- Job: fixed liner that leads a robot's cable harness up through its swivel axis and keeps gearbox grease away from it.
- Datum: a shoulder in the base, Z = 0, up positive, all on the swivel axis.
- Base: bore 72 mm, 27 mm deep below the shoulder; recess 96 mm wide and 5 mm deep above it.
- A fixed gearbox face closes that recess at Z = 5. Its bore is 76 mm.
- A rotary lip seal for a 70 mm shaft sits in the turret at Z = 141 to 151.
- Turret bore above the seal: 74 mm. The tube must end between Z = 152 and 165.
- Inside: a 28 mm harness that twists 165° each way and needs slack.
- The turret turns at up to 180°/s; the tube stands still.
- Grease outside, dry inside.
- 400 a year.

The seal sets the outside at 70 mm, and the harness wants the largest bore that leaves a sound wall. A 62 mm bore leaves 4 mm of steel and 17 mm of room all round the 28 mm bundle. I turn it from thick-walled C45 tube, which wastes less than bar and gives the lip a steel track.

The foot is 72.04 mm, a 0.04 mm press fit in the base, and 21 mm long. Above it a collar of 95 mm, 4.8 mm thick, sits on the shoulder, under the gearbox face, so the tube cannot move down and can hardly move up. A collar of 5 mm would be exactly as thick as the recess is deep, and one that came out 0.1 mm proud would hold the gearbox off its seat. At 4.8 mm, with ±0.1 mm on collar and recess, it never stands proud, and the tube can rise by 0.4 mm at most. The 70 mm part clears the gearbox bore by 3 mm a side, and the tube ends at Z = 161, 10 mm above the seal.

Both mouths of the bore have chamfers, 1.5 mm at the foot and 1 mm at the top, so the harness does not rub on a sharp edge. Outside at the top, a 1.5 mm chamfer would be too short and steep to lead the seal on safely: it would start at 67 mm and rise at 45°, where a lip for a 70 mm shaft wants 15° to 30° from 66 mm or less. So the top has a 20° taper, 5.5 mm long, from 66 to 70 mm. It reaches the full 70 mm at Z = 155.5, 4.5 mm above the seal, and the bore's smaller chamfer there keeps a rim of 1 mm.

The part in CadQuery (millimetres):

```python
"""Cable tube. Here z = 0 is the foot's lower end, 21 mm below the brief's datum; up is positive in both."""

import cadquery as cq

PRESS = 0.02
EDGE = 1.5  # chamfer on each edge that stands proud
LENGTH = 182

foot = 72 + 2 * PRESS
collar = 95
tube = 70
bore = 62

# (diameter, z) along the outside, then back down the bore
profile = [
    (foot - 2 * EDGE, 0),
    (foot, EDGE),
    (foot, 21),
    (collar - 2 * EDGE, 21),
    (collar, 21 + EDGE),
    (collar, 25.8 - EDGE),  # the collar stays 0.2 mm under the gearbox
    (collar - 2 * EDGE, 25.8),
    (tube, 25.8),
    (tube, LENGTH - 5.5),  # the tip leads the lip seal on
    (tube - 2 * 2, LENGTH),
    (bore + 2 * 1, LENGTH),
    (bore, LENGTH - 1),
    (bore, EDGE),
    (bore + 2 * EDGE, 0),
]

result = (
    cq.Workplane("XZ")
    .polyline([(d / 2, z) for d, z in profile])
    .close()
    .revolve(360, (0, 0), (0, 1))
)
```
